The back of a humanoid's torso needs a smooth cover, 200 a year, that bears no load but stands knocks. From the waist's centre (y backward, z up) it meets the chest at y = 0, a base whose top lies at z = 12 and which reaches x = ±73 and y = 76, a collar 135 wide that reaches back to y = 63 above z = 280, and side panels that arch 42 mm round the shoulder axis at z = 265 and narrow to 78 at their lower edge, z = 34; the frame's sides, at x = ±58, have M3 threads facing outward at y = 53, z = 40 and 250. It lets through a battery 124 wide from z = 74 to 178 and handle legs 12 wide at x = ±54, z = 273 to 295, stays ahead of the handle's bar at y = 103, and holds a 16 mm stop button at z = 236, a 12 mm power button at x = -32, z = 212 and a 36 x 15 socket block at x = 14, z = 211, with an M3 screw 24 mm to each side of its middle. Two Wi-Fi antennas are glued inside, at x = ±32, z = 239.

At this size and finish I choose moulded PC-ABS, 2.5 thick and silver painted. The paint must hold no metal flakes, which would screen the antennas. The tool opens straight back, so every large opening is either cut through in that direction or left open at the seam, like those for collar, side panels and base.

The frame lies some 30 to 50 mm inside the shell's flanks. Instead of long posts from the sides, four ribs reach forward from the back wall and lie flat on the frame. They run along the tool's pull and are 14 high. With half a degree of draft a side, ribs 1.8 thick at the frame would thicken to 2.4 to 2.6 at the back wall, as much as the wall itself, and leave four sink marks about 15 high in the smooth silver face; some 1.5 is the most that leaves no mark. So they are 1.1 thick at the frame and lean only a quarter of a degree a side, which brings the lower pair to 1.4 at the wall and the upper to 1.5. Flat, they would be less than a quarter as stiff sideways as the thicker ones, and the shell would sway; so their edges turn outward to a channel 5 deep, which is some four times as stiff as those. With so little draft, their slots in the tool are polished along the pull, and a blade ejector pushes on the end of each rib. A slide on each side forms their screw holes and the 6.4 mm holes in the wall, through which a key reaches the screws.

Buttons and sockets sit in a sunk panel at y = 86, 92 wide, while the shell round it reaches 99. The socket block and the power button's low head stay inside that recess; the stop button stands out, to be hit quickly.

The edges of the handle's holes lean 3°, so the tool halves can close on each other.

The model, in CadQuery:

```python
"""Back shell."""

import math
import cadquery as cq

SHOULDER_RISE = 265
SHOULDER_FACE = 118  # output faces of the shoulder pitch drives
WALL, SEAM, DRAFT = 2.5, 0.3, 1  # covers; degrees on those that are moulded
SHUT_OFF = 3  # degrees by which a cover's edges lean where the mould's halves meet
CLEARANCE = 3.4  # M3
COUNTERBORE = 6.4  # ISO7380 M3
ARM_DRIVE_LENGTH = 60


def tan(angle):
    return math.tan(math.radians(angle))


def symmetric(half):
    """A closed outline from its right half, drawn upward."""
    return [*half, *[(-p[0], *p[1:]) for p in reversed(half)]]


def enclosed(workplane, spans):
    """The outline through corners that are a point or three points of an arc, with straight lines between them."""
    end = spans[0][0]
    path = workplane.moveTo(end.x, end.y)
    for span in spans:
        if (span[0] - end).Length > 1e-6:
            path = path.lineTo(span[0].x, span[0].y)
        if len(span) == 3:
            path = path.threePointArc(span[1], span[2])
        end = span[-1]
    return path.close()


def polygon(corners):
    """Corners (u, v), or (u, v, radius) where they are rounded."""
    points, spans = [cq.Vector(c[0], c[1]) for c in corners], []
    for k, (p, corner) in enumerate(zip(points, corners)):
        r = corner[2] if len(corner) > 2 else 0
        if not r:
            spans.append([p])
            continue
        a, b = (points[k - 1] - p).normalized(), (points[(k + 1) % len(points)] - p).normalized()
        half = a.getAngle(b) / 2
        reach = r / math.tan(half)
        spans.append([p + a * reach, p + (a + b).normalized() * (r / math.sin(half) - r), p + b * reach])
    return spans


def rect(u0, u1, v0, v1, r):
    return polygon([(u0, v0, r), (u1, v0, r), (u1, v1, r), (u0, v1, r)])


def belt(wheels):
    """The outline of a belt laid anticlockwise round wheels (u, v, radius)."""
    def normal(a, b):
        return math.atan2(b[1] - a[1], b[0] - a[0]) - math.acos((a[2] - b[2]) / math.dist(a[:2], b[:2]))

    spans = []
    for k, (u, v, r) in enumerate(wheels):
        start = normal(wheels[k - 1], wheels[k])
        turn = (normal(wheels[k], wheels[(k + 1) % len(wheels)]) - start) % (2 * math.pi)
        spans.append([cq.Vector(u + r * math.cos(start + turn * t), v + r * math.sin(start + turn * t)) for t in (0, 0.5, 1)])
    return spans


def drafted(start, end, outline, angle=DRAFT):
    """A prism along y whose outline(grow) widens by the draft from start to end."""
    ends = ((start, 0), (end, (end - start) * tan(angle)))
    wires = [enclosed(cq.Workplane("XZ", origin=(0, level, 0)), outline(grow)).val() for level, grow in ends]
    return cq.Workplane(obj=cq.Solid.makeLoft(wires, True))


def roof(ridge):
    """What lies above a ridge along x at that height, whose slopes have draft toward both ends of y."""
    low = ridge - 200 * tan(DRAFT)
    points = [(-SEAM / 3, ridge), (SEAM / 3, ridge), (200, low), (200, low + 60), (-200, low + 60), (-200, low)]
    return cq.Workplane("YZ").polyline(points).close().extrude(200, both=True)


FRAME_OUT = SHOULDER_FACE - ARM_DRIVE_LENGTH
FRAME_T = 8
BAY_FLOOR = 74
BATTERY_HEIGHT = 104  # 13S2P power cells of 21700, upright under the protection board
HANDLE_X, HANDLE_W, HANDLE_FOOT = FRAME_OUT - FRAME_T / 2, 12, (273, 295)  # its legs stand on the rear edges of the frame's sides
RIB = 1.15  # of the shells, where it is screwed to the frame
RIB_DRAFT, RIB_DEEP, RIB_BEND = 0.25, 5, 2.5  # degrees a side, which keep its root to 1.5, three fifths of the wall; how far its flanges stand out from the frame; outer radius of its bends
BACK_SCREWS = [(53, 40), (53, 250)]
PANEL_Y, PANEL = 86, (46, 200, 256)  # the sunk panel in the back: its face; half width, bottom, top
STOP_AT = (0, 236)
POWER_AT = (-32, 212)
PORTS_AT = (14, 211)
PORTS_HALF = 7.5  # half the height of the rear sockets' block
PORT_SCREWS = [(PORTS_AT[0] + s * 24, PORTS_AT[1]) for s in (1, -1)]
BELLY_ROWS = ((8, 79, -78, 80, 44, 0, 1.2, 0), (22, 87, -86, 90, 50, 0, 1.2, 0))
CHEST_ROWS = ((227, 108.5, -96, 99, 58, 15, 2.5, 0), (260, 108.5, -87, 93, 58, 10.5, 2.5, 0.2), (288, 107.5, -74, 82, 58, 6, 2.5, 0.5), (307, 105.5, -59, 66, 58, 2, 2.5, 0.8), (318, 100, -41, 47, 56, 0, 4, 1), (322.5, 85, -20, 26, 50, 0, 8, 1))
FLANK = (42, 39, 34)  # the dark side panel, let into the shell: radius of its arch about the shoulder, half width and height of its lower edge
COLLAR_OVAL = (67.5, 69)
COLLAR_LOW = 280
SHELL_HEM = 12.6


def torso_level(row, wall):
    """A flat front between two creases, round corners, flat sides and a flat back, on a plane that rises toward the back."""
    z, wide, front, back, flat, tilt, lean, share = row
    z, wide, front, back = z - wall * share, wide - wall, front + wall, back - wall
    fore, aft = 0.42 * front, 0.5 * back

    def at(points):
        return [cq.Vector(x, y, z + y * tan(tilt)) for x, y in points]

    def side(y):
        return (wide - abs(y) * tan(lean), y)

    corners = [
        [(flat, front), (flat + 0.62 * (wide - flat), front + 0.16 * (fore - front)), side(front + 0.45 * (fore - front)), side(fore)],
        [side(fore), side(0)],
        [side(0), side(aft)],
        [side(aft), side(aft + 0.6 * (back - aft)), (wide - 0.3 * (wide - flat), back), (flat + 8, back)],
    ]
    curves = [[(-flat, front), (flat, front)], *corners, [(flat + 8, back), (-flat - 8, back)], *[[(-x, y) for x, y in reversed(c)] for c in reversed(corners)]]
    return cq.Wire.assembleEdges([cq.Edge.makeBezier(at(c)) for c in curves])


def torso_skin(wall):
    rows = [(BELLY_ROWS[0][0] - (wall > 0), *BELLY_ROWS[0][1:]), *BELLY_ROWS[1:], CHEST_ROWS[0]]
    belly = cq.Solid.makeLoft([torso_level(row, wall) for row in rows], True)
    chest = cq.Solid.makeLoft([torso_level(row, wall) for row in CHEST_ROWS])
    return cq.Workplane(obj=belly).union(cq.Workplane(obj=chest)).cut(roof(CHEST_ROWS[-1][0] - wall - 0.1))


def collar_oval(play=0.0):
    """Full at its corners, so that it shows as an oval where it lies on the sloping chest."""
    wide, deep = (size + play for size in COLLAR_OVAL)
    return polygon(symmetric([(19, -deep, 200), (wide - 3.3, 7.5 - deep, 25 + play), (wide, 0, 30), (wide - 3.5, deep - 6, 42 + play)]))


def flank_outline(grow=0.0):
    """Round about the shoulder, and narrowing to a lower edge that leaves a silver border."""
    r, half, low = FLANK
    return belt([(0, SHOULDER_RISE, r + grow), (8 - half, low + 10, 8 + grow), (0, low + 4, 4 + grow), (half - 8, low + 10, 8 + grow)])


def shell_openings():
    """For the collar, the side panels and the base: all are open toward the seam. The hem falls from the seam to a level land, where the gate is cut off."""
    land = SHELL_HEM - 4

    def hem(y, s):
        return [(y - s * 2.2, land), (y + s * 0.6, land), (s * 200, 2), (s * 200, -60)]

    under = [(0, SHELL_HEM), *hem(BELLY_ROWS[0][2], -1), *hem(BELLY_ROWS[0][3], 1)[::-1]]
    return [
        enclosed(cq.Workplane("XY", origin=(0, 0, COLLAR_LOW)), collar_oval(SEAM)).extrude(400 - COLLAR_LOW),
        enclosed(cq.Workplane("YZ"), flank_outline(SEAM)).extrude(200, both=True),
        cq.Workplane("YZ").polyline(under).close().extrude(200, both=True),
    ]


def panel_outline(grow):
    return rect(-PANEL[0] - grow, PANEL[0] + grow, PANEL[1] - grow, PANEL[2] + grow, 6 + grow)


def rib_outline(side, z, grow):
    """A channel that lies on the frame and opens outward, round the screw's head. It is equally thick all round, so that its bends leave no mark either."""
    back, end, t = FRAME_OUT + 0.055 - grow, FRAME_OUT + RIB_DEEP + grow, RIB - 0.075 + 2 * grow
    low = [(back, -7 - grow, RIB_BEND + grow), (end, -7 - grow), (end, t - 7 - grow), (back + t, t - 7 - grow, RIB_BEND + grow - t)]
    return polygon([(side * u, z + v, *r) for u, v, *r in [*low, *[(u, -v, *r) for u, v, *r in reversed(low)]]])


def handle_hole(x):
    half, (low, high) = HANDLE_W / 2 + SEAM, HANDLE_FOOT
    return drafted(66, 100, lambda grow: rect(x - half - grow, x + half + grow, low - SEAM - grow, high + SEAM + grow, 2.5), SHUT_OFF)


# the room inside the shell, less its ribs and the back of the sunk panel
room = torso_skin(WALL)
for side in (1, -1):
    for y, z in BACK_SCREWS:
        room = room.cut(drafted(y - 5, 110, lambda grow: rib_outline(side, z, grow), RIB_DRAFT))
room = room.cut(drafted(PANEL_Y - WALL, 130, lambda grow: panel_outline(WALL + grow)))
rim = cq.selectors.BoxSelector((-PANEL[0] - 6, PANEL_Y, PANEL[1] - 6), (PANEL[0] + 6, 130, PANEL[2] + 6), boundingbox=True)
room = room.edges(rim).fillet(WALL / 2)

shell = torso_skin(0).cut(room)
for opening in shell_openings():
    shell = shell.cut(opening)
shell = shell.intersect(cq.Workplane(origin=(0, SEAM / 2, 0)).box(260, 120 - SEAM / 2, 340, centered=(True, False, False)))

# screws to the frame
for side in (1, -1):
    seats = cq.Workplane("YZ", origin=(side * (FRAME_OUT + RIB), 0, 0)).pushPoints(BACK_SCREWS)
    bores = seats.circle(COUNTERBORE / 2).extrude(side * 70)
    bores = bores.pushPoints(BACK_SCREWS).circle(CLEARANCE / 2).extrude(-side * (RIB + 1))
    shell = shell.cut(bores)

# sunk panel
recess = drafted(PANEL_Y, 130, panel_outline)
shell = shell.cut(recess.faces("<Y").edges().fillet(WALL / 2))

# battery bay, stop button, power button and rear sockets
bay = rect(-63, 63, BAY_FLOOR - 1, BAY_FLOOR + BATTERY_HEIGHT + 1, 5)
ports = rect(PORTS_AT[0] - 18.3, PORTS_AT[0] + 18.3, PORTS_AT[1] - PORTS_HALF - SEAM, PORTS_AT[1] + PORTS_HALF + SEAM, 1)
for outline in (bay, ports):
    shell = shell.cut(enclosed(cq.Workplane("XZ", origin=(0, 50, 0)), outline).extrude(-70))
for place, d in ((STOP_AT, 16.3), (POWER_AT, 12.3)):
    shell = shell.cut(cq.Workplane("XZ", origin=(0, 50, 0)).pushPoints([place]).circle(d / 2).extrude(-70))

for x in (HANDLE_X, -HANDLE_X):
    shell = shell.cut(handle_hole(x))
shell = shell.cut(cq.Workplane("XZ", origin=(0, PANEL_Y, 0)).pushPoints(PORT_SCREWS).circle(CLEARANCE / 2).extrude(WALL))

result = shell
```
